- When a toy car's belly meets the edge of an obstacle, this wheel rolls it over. It sits at the end of the driven cross shaft and doesn't touch a level floor.
- Rubber tyre ring: 3.8 mm cord, 37 mm outside and 29.4 mm inside when free, centred 51 mm from the car's middle. An edge pushes it sideways.
- Shaft: steel hexagon, 2.6 mm across flats, ending at 51.5 mm, with a groove 2.2 mm in diameter and 1 mm wide that starts 1.5 mm from the end.
- Hub's inner end: 44 mm, beside a sprocket. The chain there reaches out to 43.2 mm.
- Pressed on by hand, no gauge.
- Load: the car's weight, 1.8 N.
- 200,000 a year.

Edges push this tyre sideways, so it sits in a continuous groove. The groove is 3.4 mm wide for a cord of 3.8 mm, with flanges 1.1 mm high on both sides. Its floor is 30.4 mm in diameter and stretches the ring by 3%. A full groove is an undercut, so the mould needs parts that open sideways.

ABS is ample for 1.8 N. The wheel is a cup with a 1.8 mm face and a 1.4 mm rim, open toward the car, and its back stays well clear of the chain. A 6 mm hub reaches inward to 44 mm. The blind hexagon is 7.5 mm deep, and its floor stops on the shaft's end. Three crush ribs grip the flats and settle into the groove. The face has six holes joined by shallow lines.

CAD program (build123d, mm):

```python
"""Middle wheel. z points outward along the shaft; z = 0 is the middle of the tyre's groove, 51 mm from the car's middle."""

import math
from build123d import *

ROUND_DRAFT = 1
LEAD_IN = 0.3
HEX_AF = 2.6  # drawn hexagon bar, 3 over its corners
HEX_BORE = HEX_AF + 0.05  # clears the shaft's flats, so that only the crush ribs grip
CRUSH, CRUSH_RIB_D = 0.1, 0.8  # three ribs in each wheel's hub stand this far into the shaft's flats
SHAFT_L = 103
RIB_T = 1.4
DISC_T = 1.8
WHEEL_HUB_D, HUB_END_X = 6, 44
MID_X = 51
MID_SEAT_R, MID_FLANGE_R, MID_GROOVE, MID_BACK_T = 15.2, 16.3, 3.4, 1.4
MID_HOLE_D, MID_HOLES_ALONG, MID_HOLES_ACROSS, MID_LINE_W, MID_LINE_DEPTH = 2.5, (5, 12), 8.5, 1, 0.3
BASE = (Align.CENTER, Align.CENTER, Align.MIN)
TOP = (Align.CENTER, Align.CENTER, Align.MAX)


def boss(diameter, z0, z1, x=0, y=0):
    """A round post that narrows from z0 to z1."""
    with BuildPart() as post:
        with Locations(Location((x, y, z0), (0 if z1 > z0 else 180, 0, 0))):
            Cone(diameter / 2, diameter / 2 - abs(z1 - z0) * math.tan(math.radians(ROUND_DRAFT)), abs(z1 - z0), align=BASE)
    return post.part


def bore(diameter, z0, z1, lead_ins=(), hexagon=False):
    """The room of a round or hexagonal hole along z, with a lead-in at the ends named."""
    with BuildPart() as room:
        with BuildSketch(Plane.XY.offset(z0)):
            RegularPolygon(diameter / 2, 6, major_radius=False) if hexagon else Circle(diameter / 2)
        extrude(amount=z1 - z0)
        mouth = diameter / 2 + LEAD_IN + 0.15 * hexagon
        depth = mouth - diameter / 2 + 0.05
        for z in lead_ins:
            with Locations(Location((0, 0, z), (0 if z == min(z0, z1) else 180, 0, 0))):
                Cone(mouth, mouth - depth, depth, align=BASE)
    return room.part


def hub_bore(z0, z1, lead_ins):
    """The room of a wheel's blind hexagon: its flats carry the torque, three crush ribs grip the shaft, and its floor is the stop."""
    with BuildPart() as room:
        add(bore(HEX_BORE, z0, z1, hexagon=True))
        with Locations((0, 0, z0)):
            with PolarLocations(HEX_AF / 2 - CRUSH + CRUSH_RIB_D / 2, 3, 90):
                Cylinder(CRUSH_RIB_D / 2, z1 - z0, align=BASE, mode=Mode.SUBTRACT)
        mouth, throat = HEX_BORE / 2 + 1.5 * LEAD_IN, HEX_AF / 2 - 2 * CRUSH
        for z in lead_ins:
            with Locations(Location((0, 0, z), (0 if z == z0 else 180, 0, 0))):
                Cone(mouth, throat, mouth - throat, align=BASE)
    return room.part


face, back, hub_end = MID_GROOVE / 2 + DISC_T, -MID_GROOVE / 2 - MID_BACK_T, HUB_END_X - MID_X
with BuildPart() as part:
    with Locations((0, 0, face)):
        Cylinder(MID_FLANGE_R, DISC_T, align=TOP)
    fillet(part.edges().group_by(Axis.Z)[-1], 1.4)
    Cylinder(MID_SEAT_R, MID_GROOVE)
    with Locations((0, 0, back)):
        Cylinder(MID_FLANGE_R, MID_BACK_T, align=BASE)
    add(boss(2 * (MID_SEAT_R - RIB_T), back, face - DISC_T), mode=Mode.SUBTRACT)
    add(boss(WHEEL_HUB_D, face - 1, hub_end))
    with Locations(*[(s * r, 0, face) for s in (-1, 1) for r in MID_HOLES_ALONG], *[(0, s * MID_HOLES_ACROSS, face) for s in (-1, 1)]):
        Cylinder(MID_HOLE_D / 2, DISC_T, align=TOP, mode=Mode.SUBTRACT)
    with BuildSketch(Plane.XY.offset(face)):  # shallow lines link the holes
        Rectangle(2 * MID_HOLES_ALONG[1], MID_LINE_W)
        Rectangle(MID_LINE_W, 2 * (MID_SEAT_R - 0.5))
        Circle(MID_HOLE_D)
    extrude(amount=-MID_LINE_DEPTH, mode=Mode.SUBTRACT)
    add(hub_bore(hub_end, SHAFT_L / 2 - MID_X, (hub_end,)), mode=Mode.SUBTRACT)

result = part.part
```
